- The pivot on which a drone's plastic propeller blade folds by hand. 40,000 a year.
- Datum: hinge axis. From the bottom up: hub, washer, blade root, washer, upper tie.
- Blade root: 6.6 mm thick, reamed eye 6.00 mm.
- Washers: 0.5 mm each.
- Hub and tie each have a recess 6.15 mm across and 0.5 mm deep for the ends.
- An M4 bolt runs through the middle and is tightened hard, yet the blade must still turn. A spring element under the lower washer takes up 0.1 to 0.2 mm of play.
- Blade pull: 1.7 kN across the axis at full speed.
- Wet, dirty, never greased.

The bolt has to clamp something other than the blade, so the sleeve is a little longer than what it passes through: 6.6 + 2 × 0.5 for root and washers, 2 × 0.5 for the recesses, and 0.15 mm of play. That makes 8.75 mm.

Its outside is 5.95 mm. A close fit in the eye matters more than easy turning, because it spreads the pull over the plastic: 1,700/(5.95 × 6.6) = 43 MPa on average. The 4.1 mm bore slips over the bolt and leaves a wall of 0.9 mm.

Free-cutting brass turns quickly from bar, doesn't rust and runs dry against plastic. Each piece is turned, reamed, parted off and faced, since the length sets the play. Outer edges have a 0.2 mm chamfer to find the recesses.

The model, in CadQuery:

```python
"""Hinge sleeve."""

import cadquery as cq

WASHER_T = 0.5
ROOT_T = 6.6
SLEEVE_D = 5.95
HINGE_PLAY = 0.15
BOLT_D = 4
SLEEVE_BORE = BOLT_D + 0.1
SLEEVE_EDGE = 0.2
SLEEVE_SEAT_H = 0.5
SLEEVE_L = ROOT_T + 2 * WASHER_T + HINGE_PLAY + 2 * SLEEVE_SEAT_H

result = (
    cq.Workplane("XY")
    .circle(SLEEVE_D / 2)
    .extrude(SLEEVE_L)
    .faces("<Z or >Z")
    .edges()
    .chamfer(SLEEVE_EDGE)
    .faces(">Z")
    .workplane()
    .hole(SLEEVE_BORE)
)
```
